- A short overhung journal on the side of a grapple jaw; a timing link turns on it.
- Datum: the outer face of the jaw's side, which is 16 mm thick there (two 8 mm plates, to be holed to suit).
- The link's eye is 15 mm wide, bushed for a 20 mm journal, and lies 28.5 to 43.5 mm inward of the datum.
- The head's side plate passes 69 mm inward of the datum.
- Load: up to 13.3 kN across the journal, with slow swings of about 110°.
- The link must come off for new bushes.
- 600 a year; outdoors and greased.

A 13.3 kN pull on an overhung journal makes bending the question at two places. Where the stub leaves the jaw's plates it is 30 mm thick: 13.3 kN × 20 mm gives 100 MPa. At the step down to the 20 mm journal the lever is only 8 mm, for 137 MPa. S355 carries both and welds well, so the stub is turned from bar in one piece.

The 30 mm part is 30 mm long. It stands 2 mm out of the jaw's outer face, with a 2 mm chamfer for the weld, and its other end is the shoulder that locates the link with 0.5 mm of play.

The journal is 26 mm long: room for the eye, a 2 mm washer and a 5 mm cross hole for a split pin, which lets the link off with pliers. It ends 15 mm short of the head's plate. That is no more than the eye's own width, so the jaws are opened before the link is drawn off: the eye then stands some 20 mm clear of the plate's edge.

The model, in build123d:

```python
"""Link stub. z = 0 is its outer end, 2 mm outside the jaw's outer face, and z points inward."""

from build123d import *

BASE = (Align.CENTER, Align.CENTER, Align.MIN)
THICK = 8
RUN = 0.05  # running clearance, taken off the shaft
LEAD = 0.5  # lead-in chamfer
PIN_D = 20
INNER_W, OUTER_W = 204, 228
INNER_GAP = INNER_W - 2 * THICK
STUB_D, STUB_PROUD, STUB_PIN_L = 30, 2, 26
SPLIT_HOLE, SPLIT_FROM_END = 5, 5.5
LEVER_BOSS_L = 8
LINK_OUT = INNER_GAP / 2 - LEVER_BOSS_L
STUB_SHOULDER = OUTER_W / 2 + STUB_PROUD - LINK_OUT


def rims(part, diameter, *heights):
    """The round edges of that diameter about the z axis, at those heights."""
    return [e for e in part.edges().filter_by(GeomType.CIRCLE)
            if abs(2 * e.radius - diameter) < 0.01 and any((e.arc_center - Vector(0, 0, z)).length < 0.01 for z in heights)]


length = STUB_SHOULDER + STUB_PIN_L
with BuildPart() as stub:
    Cylinder(STUB_D / 2, STUB_SHOULDER, align=BASE)
    Cylinder((PIN_D - RUN) / 2, length, align=BASE)
    chamfer(rims(stub, STUB_D, 0), STUB_PROUD)
    chamfer(rims(stub, PIN_D - RUN, length) + rims(stub, STUB_D, STUB_SHOULDER), LEAD)
    with Locations(Plane.YZ.shift_origin((0, 0, length - SPLIT_FROM_END))):
        Hole(SPLIT_HOLE / 2)

result = stub.part
```
